The fixed end of a hoist's rope hangs from a rod by one pin, and the whole fall depends on it. The rod's eye is 16 mm thick with a 16 mm hole. The rope socket's fork straddles it, 34 mm over its outer faces with a 17 mm gap, and has the same 16 mm hole. The rope pulls with up to 14.4 kN and swings the socket through 28 degrees as the hook rises. It must not work loose in service, yet come out by hand tools when the rope is changed. The hall is dusty and at times damp. 600 a year, one per hoist.

The holes fix the diameter, so strength comes from the steel. In double shear the pin has 7,200 / 199 = 36 MPa. Bending is worse: each cheek's force acts 8.75 mm from the eye's, which gives 63 N m on 396 mm³, or 159 MPa. Tempered 42CrMo4 bears that several times over.

The shank is turned to 15.92 mm, so that it slides in and the socket can swing. A head 24 mm across and 4 mm thick stops one side. On the other, a groove begins 34.2 mm from the head, just beyond the fork, for a standard 16 mm circlip. It holds without a thread that could unscrew as the socket swings, and comes off with pliers. Another 3.7 mm of pin behind the groove backs the clip. Zinc plating keeps out rust.

CAD program (OpenSCAD, mm):

```openscad
// Socket pin.

$fn = 96;

CIRCLIP = [15.2, 1];  // DIN 471: groove, thickness
LEAD_IN = 0.5;
EASY = 0.04;
SOCKET_PIN = 16;
SOCKET_W = 34;

head_r = 24 / 2;
head_h = 4;
seat_r = SOCKET_PIN / 2 - EASY;
groove_r = CIRCLIP[0] / 2;
groove_z = SOCKET_W + 0.2;
groove_w = CIRCLIP[1] + 0.1;
top = SOCKET_W + 5;

// The section of the pin, from (radius, height) corners, ready to revolve about z.
module half_section() {
    polygon([
        [0, -head_h],
        [head_r - LEAD_IN, -head_h],
        [head_r, -head_h + LEAD_IN],
        [head_r, -LEAD_IN],
        [head_r - LEAD_IN, 0],
        [seat_r, 0],
        [seat_r, groove_z],
        [groove_r, groove_z],
        [groove_r, groove_z + groove_w],
        [seat_r, groove_z + groove_w],
        [seat_r, top - LEAD_IN],
        [seat_r - LEAD_IN, top],
        [0, top]
    ]);
}

module pin() {
    rotate_extrude() half_section();
}

pin();
```
